A child slides this button up and down on a toy robot's belt to work a three-position switch behind the panel, with about 2 N and 4 mm of travel. Taking the panel's inner face as zero and forward as positive, the panel's outer face is at 5.5 mm, the switch body's front at -3.9 and the tip of its lever, 2 mm long in the direction of travel and 1.5 wide, at 0.1. Measured upward from the lever's lowest position, the panel's round-ended slot is 7.2 mm wide and runs from -4.0 to 8.0, and the channel behind it is 9.6 wide and runs from -9.7 to 12.9; 100,000 are needed a year.

The button has to pass the slot, stay behind it and carry the lever without lost motion. One ABS moulding does all three.

A plate 8.8 × 16.4 × 1.2 mm slides 0.2 mm behind the panel. At either end of the travel it still overlaps the slot's end by about 0.2 mm, so the slot never opens into the robot. The 7 mm round button has 0.1 mm of play a side and stands 2 mm proud, with five shallow grooves for the finger.

Behind the plate, a 4.8 mm boss reaches to 0.2 mm from the switch. Its pocket leaves the lever about 0.1 mm a side along the travel, so that the clicks are felt, and over 0.2 mm across it, where the panel's slot already guides. The pocket's floor is 0.35 mm ahead of the lever's tip, so when a thumb presses the button in, the boss closes its 0.2 mm and lands on the switch's body first. With only 0.05 mm there, the lever would take the push. A second core, 3 × 1.3 mm, runs on up into the button and leaves 2.2 mm under its top, which avoids a solid 7 mm lump that would sink. Up to 2.9 mm of ABS stays above and below the core, over twice the plate's thickness, and may still sink a little at the button's flanks. Pocket and core open to the rear and the grooves to the front, so the mould needs no side core.

The model, in build123d:

```python
"""Knob. A ribbed button on a slide.

z points forward and y up. The panel's inner face lies at z = 27.0; the button's axis is at x = y = 0.
"""

import math
from build123d import *

WALL = 1.6
RIB = 1.2
LEAN = math.tan(math.radians(1))  # draft
BORE_LEAN = math.tan(math.radians(0.6))  # draft of the button, its pocket and its core
EDGE_R = 0.3
PLAY = 0.2  # between mouldings that move
KNOB_D = 7
KNOB_TOP = 34.5
KNOB_WAY_H = 28.6
BOARD_H = 17.4
BOARD_T = 1.2
SWITCH = (10.6, 4.4, 4.5)
SWITCH_LEVER = (2, 1.5, 4)


def square(u0, u1, v0, v1):
    return [(u0, v0), (u1, v0), (u1, v1), (u0, v1)]


def outline(points, h=0.0, inset=0.0, r=0.0, least=EDGE_R):
    """A closed wire at height h, moved in by inset; its corners are rounded by r, and keep the least radius as they move in."""
    area = sum(a[0] * b[1] - b[0] * a[1] for a, b in zip(points, [*points[1:], points[0]]))
    points = [Vector(u, v, h) for u, v in (points if area > 0 else points[::-1])]
    ways = [((p - points[k - 1]).normalized(), (points[(k + 1) % len(points)] - p).normalized()) for k, p in enumerate(points)]
    corners = [(p + Vector(-(a + b).Y, (a + b).X) * (inset / (1 + a.dot(b))), a, b)
               for p, (a, b) in zip(points, ways) if a.dot(b) < 1 - 1e-9]
    if not r:
        return Wire.make_polygon([p for p, _, _ in corners])
    arcs = []
    for k, (p, a, b) in enumerate(corners):
        half = math.acos(a.dot(b)) / 2
        room = 0.45 * min((p - corners[k - 1][0]).length, (p - corners[(k + 1) % len(corners)][0]).length)
        run = min(max(r - math.copysign(1, a.cross(b).Z) * inset, least) * math.tan(half), room)
        arcs.append((p - a * run, p + (b - a).normalized() * run * math.tan(half / 2), p + b * run))
    return Wire([edge for k, arc in enumerate(arcs) for edge in (Edge.make_line(arcs[k - 1][2], arc[0]), Edge.make_three_point_arc(*arc))])


def prism(points, h0, h1, inset=0.0, r=0.0, lean=LEAN, true_at=0.0, bevel=0.0, least=EDGE_R):
    """An outline raised from h0 to h1 with draft; it has its sizes at the height true_at."""
    levels = [(h0, 0), (h1 - bevel, 0), (h1, bevel)] if bevel else [(h0, 0), (h1, 0)]
    return Solid.make_loft([outline(points, h, inset + more + lean * (h - true_at), r, least) for h, more in levels], ruled=True)


def pin(at, d, h0, h1, lean=0.0):
    """A round pin, d across at h0; it narrows upward by lean."""
    base = Plane((*at, h0))
    return Solid.make_cone(d / 2, d / 2 - lean * (h1 - h0), h1 - h0, base) if lean else Solid.make_cylinder(d / 2, h1 - h0, base)


roof, switch_top = KNOB_WAY_H - WALL, BOARD_H + BOARD_T + SWITCH[2]
lever_top = switch_top + SWITCH_LEVER[2] + 0.35  # the pocket's floor; pressed in, the boss lands on the switch before this meets the lever
with BuildPart() as knob:
    add(prism(square(-4.4, 4.4, -8.2, 8.2), roof - PLAY - RIB, roof - PLAY, r=1, true_at=roof))
    add(pin((0, 0), KNOB_D, roof - PLAY, KNOB_TOP, BORE_LEAN))
    fillet(knob.edges().group_by(Axis.Z)[-1], 0.5)
    with Locations(*[(0, 1.1 * (k - 2), KNOB_TOP + 0.1) for k in range(5)]):
        Cylinder(0.35, KNOB_D + 1, rotation=(0, 90, 0), mode=Mode.SUBTRACT)
    add(pin((0, 0), 4.8, switch_top + PLAY, roof - 1, -LEAN))  # the boss over the switch's lever
    add(prism(square(-SWITCH_LEVER[1] / 2 - PLAY, SWITCH_LEVER[1] / 2 + PLAY, -SWITCH_LEVER[0] / 2, SWITCH_LEVER[0] / 2), switch_top,
              lever_top, -0.06, lean=BORE_LEAN, true_at=roof), mode=Mode.SUBTRACT)
    add(prism(square(-1.5, 1.5, -0.65, 0.65), switch_top, KNOB_TOP - 2.2, lean=BORE_LEAN, true_at=roof), mode=Mode.SUBTRACT)

result = knob.part
```
